This is the back frame of a wall-mounted braking resistor. It carries everything, 11 kg at most, and must keep the heat off the painted panel behind. Heights run from the unit's lowest point, widths from its centre line, depths from the wall.

- Wall: M5 screws at ±94, heights 19 and 519.
- Two heating elements: M4 fixings at ±47 and ±61, heights 175.5 and 536.5, on a face 37 from the wall. They are done up and undone from the front, with the unit on the wall.
- On the same face, 4 mm rivets: terminal rail (±40, 98), floor (-65, 15 and 65, 49), thermostat bracket (-2 and 22, 499).
- M4 earth bolt (-4, 131); M4 lead clips (0, 225/315/405), (31, 172.5), (70, 143).
- Cover: inner sides at ±106, underside of the top at 545.5; M4 side screws at depth 21, heights 48 and 536.

We build 2,000 a year. One person hangs it.

The heat has to stay off the wall, so I fold a hat section: a panel 170 wide, two webs and two feet, 204 over all. Behind the panel lies a duct 35.5 deep, open at top and bottom.

It is one piece of 1.5 mm galvanised DX51D, turret punched and folded. 11 kg is 108 N, or 54 N a screw if the lower pair carries it all, so the sheet is amply strong. Bare zinc also lets every rivet and screw bond to earth.

The feet have open forks below and round 7 mm holes above. One person sets the lower screws, drops the frame onto them and then adds the upper pair.

The webs have 7.1 mm holes for clinched standoffs, which reach out to the cover's sides. Thirteen 4 mm holes in the panel take clinched studs, so the elements and clips are fastened from the front, with the unit on the wall.

The part in FreeCAD (millimetres):

```python
"""Chassis. Seen from the front, x runs right from the centre line and z up from the unit's lowest point.
y runs back from the cover's front to the wall at y = 177, so a depth from the wall is 177 - y."""

from math import cos, radians, sin
import FreeCAD as App
import Part
from FreeCAD import Vector

THICK = 1.5
HEAVY = 2
M4 = 4
M4_HOLE = 4.5
RIVET_HOLE = 4.2
HEIGHT = 510
COVER_Z = 37
SCREW_Y, SCREW_INSET = 156, 11
PANEL_Y, WALL_Y, PANEL_W, CHASSIS_W, CHASSIS_H = 140, 177, 170, 204, 544
FIXING_PITCH, FIXING_HOLE, FORK_Z, FIXING_Z = 188, 7, 19, 519  # four M5 wall screws with washers
STANDOFF_D = 7.1
ELEMENT_X = 61
ELEMENT_Z = 356
CAP_L = 339
CAP_PLAY = 1
FLANGE_W = 22
FOOT_W = 28
FOOT_H = 16
FOOT_EDGE = 5.5
FOOT_PITCH = 14
STAT_X = 10
STAT_Z = 485
BRACKET_W = 40
BRACKET_H = 22
BRACKET_EDGE = 8
RAIL_Z = 98
RAIL_RIVETS = (-40, 40)
EARTH_X = -4
EARTH_Z = 131
FLOOR_RIVETS, FLOOR_RIVET_Z = (-65, 15, 65), 49
CLIP_REACH = 10
CLIP_Z, CLIP_PITCH = 405, 90  # three clips keep the thermostat's leads on the panel, away from the windings
CROSS_X, CROSS_Z, DROP_X, DROP_Z = 31, 162.5, 80, 143  # two lead them across below the right element
SIDES = (-1, 1)
FLANGE_Z = (CAP_L + CAP_PLAY) / 2
FLANGE_X = FLANGE_W - HEAVY / 2
FOOT_X = FLANGE_X - FOOT_W / 2
FOOT_Z = FLANGE_Z + FOOT_H - FOOT_EDGE
FOOT_HOLES = [(FOOT_X + s * FOOT_PITCH / 2, e * FOOT_Z) for e in SIDES for s in SIDES]
BRACKET_HOLES = [(s * (BRACKET_W / 2 - BRACKET_EDGE), BRACKET_H - BRACKET_EDGE) for s in SIDES]
COVER_SCREWS = [COVER_Z + SCREW_INSET, COVER_Z + HEIGHT - SCREW_INSET]
CARRIER_STUDS = [(s * (ELEMENT_X - x), ELEMENT_Z + z) for s in SIDES for x, z in FOOT_HOLES]
BRACKET_RIVETS = [(STAT_X + x, STAT_Z + z) for x, z in BRACKET_HOLES]
CLIP_SPOTS = [*[(STAT_X, CLIP_Z - i * CLIP_PITCH, 180) for i in range(3)], (CROSS_X, CROSS_Z, 90), (DROP_X, DROP_Z, 180)]
CLIP_STUDS = [(x + CLIP_REACH * cos(radians(a)), z + CLIP_REACH * sin(radians(a))) for x, z, a in CLIP_SPOTS]


def round_bends(sheet, radius, corners):
    """Round the upright edges at the corners (x, y) and at their mirror images."""
    spots = [Vector(s * x, y, CHASSIS_H / 2) for s in SIDES for x, y in corners]
    edges = [e for e in sheet.Edges if any(e.CenterOfMass.distanceToPoint(p) < 0.01 for p in spots)]
    return sheet.makeFillet(radius, edges)


def holes(diameter, y, spots):
    """Cylinders through a sheet whose front is at y."""
    return [Part.makeCylinder(diameter / 2, THICK, Vector(x, y, z), Vector(0, 1, 0)) for x, z in spots]


m, web = THICK / 2, (PANEL_W - THICK) / 2
half = [
    (web + m, PANEL_Y),
    (web + m, WALL_Y - THICK),
    (CHASSIS_W / 2, WALL_Y - THICK),
    (CHASSIS_W / 2, WALL_Y),
    (web - m, WALL_Y),
    (web - m, PANEL_Y + THICK),
]
outline = half + [(-x, y) for x, y in reversed(half)]
section = Part.makePolygon([Vector(x, y, 0) for x, y in outline + outline[:1]])
chassis = Part.Face(section).extrude(Vector(0, 0, CHASSIS_H))
chassis = round_bends(chassis, THICK, [(web - m, PANEL_Y + THICK), (web + m, WALL_Y - THICK)])
chassis = round_bends(chassis, 2 * THICK, [(web + m, PANEL_Y), (web - m, WALL_Y)])

cuts = [
    Part.makeCylinder(STANDOFF_D / 2, CHASSIS_W, Vector(-CHASSIS_W / 2, SCREW_Y, z), Vector(1, 0, 0))
    for z in COVER_SCREWS
]

wall_front = WALL_Y - THICK
r = FIXING_HOLE / 2
for s in SIDES:  # the fork drops over a wall screw
    x = s * FIXING_PITCH / 2
    left, right = Vector(x - r, wall_front, FORK_Z), Vector(x + r, wall_front, FORK_Z)
    down = Vector(0, 0, -2 * FORK_Z)
    sides = Part.makePolygon([left, left + down, right + down, right])
    top = Part.Arc(right, Vector(x, wall_front, FORK_Z + r), left).toShape()
    cuts.append(Part.Face(Part.Wire([*sides.Edges, top])).extrude(Vector(0, THICK, 0)))
cuts += holes(FIXING_HOLE, wall_front, [(s * FIXING_PITCH / 2, FIXING_Z) for s in SIDES])

rivets = [(x, RAIL_Z) for x in RAIL_RIVETS] + [(x, FLOOR_RIVET_Z) for x in FLOOR_RIVETS] + BRACKET_RIVETS
cuts += holes(RIVET_HOLE, PANEL_Y, rivets)
cuts += holes(M4_HOLE, PANEL_Y, [(EARTH_X, EARTH_Z)])
cuts += holes(M4, PANEL_Y, CARRIER_STUDS + CLIP_STUDS)

result = chassis.cut(cuts)
Part.show(result)
```
